Our spraying drone measures its height with a small radar that must look straight down. It needs a holder on the two left legs. Take the centre of the radar's top face as datum. The radar is 64 mm square, weighs 90 g and has four M3 threads, 8 mm deep, in a 52 mm square in that face. The legs are 18 mm aluminium tubes, 47 mm ahead of the datum and 47 mm behind it. At 11 mm above the face their axes are 61 mm outboard, and they lean inward at 24.5 degrees going up. No more holes may be drilled in the legs. Their feet are fitted after the holder, so it can slide on over their lower ends. The holder lives in spray and mud and gets hosed. We build 300 drones a year and have no tooling money for this one.

With no tool to pay for and legs that lean 24.5 degrees against a level radar, the holder is printed in PA12 powder. The angles then cost nothing, and it comes out as one piece.

Four slit rings grip the legs, two on each, 24 mm apart along the tube. One ring a leg could tilt; the pair fixes the radar's level. Each has an 18.1 mm bore, a 3 mm wall and an ear for an M3 bolt, with a pocket that keeps the lock nut from turning. The legs need no holes for it.

The radar hangs under an open frame 6 mm thick. M3 x 12 screws from above pass through it and reach 6 mm into the 8 mm threads.

From the lower rings struts run straight to the frame. From the upper ones they run inward and then down to its far edge, with a cross strut between them. So the 90 g are held at both edges of the frame. The whole still juts inward from the legs: 0.9 N at 61 mm make 0.05 N m, which the rings, 24 mm apart on each leg, take with about 1 N each.

The model, in CadQuery:

```python
"""Radar bracket. A truss between the left legs; the radar hangs under z = 0."""

import cadquery as cq

BOTH = (1, -1)
M3_CLEAR = 3.4
SLIT = 1.5
SKID_X, SKID_Z, LEG_Y, SPLAY = 283, 19, 47, 24.5
RING_W = 7
EAR_W = 8
EAR_SCREW = 2.5
TRAP_W, TRAP_H, TRAP_WALL = 5.7, 2.4, 1.6  # for an M3 nut
LEG_D = 18
FIT = 0.05
RADAR_RING_S = (148, 172)
RADAR_X = (-205, -128)
RADAR_Z = 143
STRUT = 6
BRACKET_WALL = 3


def pinch_ring(bore, wall, width, ear=EAR_SCREW + TRAP_W / 2 + TRAP_WALL):
    """A slit ring about z whose ear, along +x, takes a bolt from +y and a lock nut between two walls."""
    outside = bore / 2 + wall
    screw = outside + EAR_SCREW
    plan = cq.Workplane("XY")
    lug = (
        plan.box(outside + ear, EAR_W, width)
        .edges("|Z").fillet(1.5)
        .translate(((outside + ear) / 2, 0, 0))
    )
    trap = plan.moveTo(screw, -EAR_W / 2).rect(TRAP_W + 2 * TRAP_WALL, 2 * TRAP_H).extrude(width / 2, both=True)
    nut = plan.moveTo(screw, -EAR_W / 2 - TRAP_H / 2).rect(TRAP_W, TRAP_H).extrude(width / 2, both=True)
    slit = plan.box(2 * outside + ear, SLIT, width, centered=(False, True, True))
    bolt = cq.Workplane("XZ").moveTo(screw, 0).circle(M3_CLEAR / 2).extrude(EAR_W, both=True)
    return (
        plan.circle(outside).extrude(width / 2, both=True)
        .union(lug)
        .union(trap)
        .cut(nut)
        .cut(plan.circle(bore / 2).extrude(width, both=True))
        .cut(slit)
        .cut(bolt)
    )


CORNERS = [(1, 1), (-1, 1), (-1, -1), (1, -1)]
LEAN = cq.Location((0, 0, 0), (0, 1, 0), -SPLAY)


def leg_place(side, y=0.0, s=0.0):
    return cq.Location((side * SKID_X, y, SKID_Z), (0, 0, 1), 90 - 90 * side) * LEAN * cq.Location((0, 0, s))


RADAR_CENTRE = (sum(RADAR_X) / 2 + 6, 0, RADAR_Z)
RADAR_SCREWS = [(i * 26, j * 26) for i, j in CORNERS]
RADAR_RINGS = [
    cq.Location(cq.Vector(*RADAR_CENTRE) * -1)
    * leg_place(-1, side * LEG_Y, s)
    * cq.Location((0, 0, 0), (0, 0, 1), 90 * side)
    * cq.Location((0, 0, 0), (1, 0, 0), 90 + 90 * side)
    for side in BOTH
    for s in RADAR_RING_S
]


def strut(a, b, width=STRUT):
    way = cq.Vector(b) - cq.Vector(a)
    return cq.Workplane(cq.Plane(origin=a, normal=way)).rect(width, width).extrude(way.Length)


near, far = (x - RADAR_CENTRE[0] for x in RADAR_X)
middle = cq.Workplane("XY", origin=((near + far) / 2, 0, 0))
on_plate = (True, True, False)
window = (
    middle.box(far - near - STRUT, 2 * LEG_Y - STRUT - 2, STRUT, centered=on_plate)
    .edges("|Z").fillet(3)
)
rails = (
    middle.pushPoints([(0, side * RADAR_SCREWS[0][1]) for side in BOTH])
    .rect(far - near, STRUT + 2)
    .extrude(STRUT)
)
screws = cq.Workplane("XY").pushPoints(RADAR_SCREWS).circle(M3_CLEAR / 2).extrude(STRUT)
truss = (
    middle.box(far - near + STRUT, 2 * LEG_Y + STRUT + 2, STRUT, centered=on_plate)
    .edges("|Z").fillet(3)
    .cut(window)
    .union(rails)
    .cut(screws)
)

centres = [cq.Vector(*place.toTuple()[0]) for place in RADAR_RINGS]
for k in range(len(BOTH)):
    low, high = centres[2 * k:2 * k + 2]
    knee = high + cq.Vector(42, 0, 0)
    truss = (
        truss.union(strut(low, (near + 6, low.y, STRUT / 2 + 0.6), 5))
        .union(strut(high, knee + cq.Vector(2, 0, 0)))
        .union(strut(knee, (far - 3, low.y, STRUT / 2), 5))
    )
knee = centres[1] + cq.Vector(40, 0, 0)
truss = truss.union(strut(knee, (knee.x, -knee.y, knee.z), 5))

ring = pinch_ring(LEG_D + 2 * FIT, BRACKET_WALL, RING_W + 1).val()
leg = cq.Workplane("XY").circle(LEG_D / 2 + FIT).extrude(12, both=True).val()
for place in RADAR_RINGS:
    truss = truss.union(cq.Workplane(obj=ring.moved(place)))
for place in RADAR_RINGS:
    truss = truss.cut(cq.Workplane(obj=leg.moved(place)))

result = truss
```
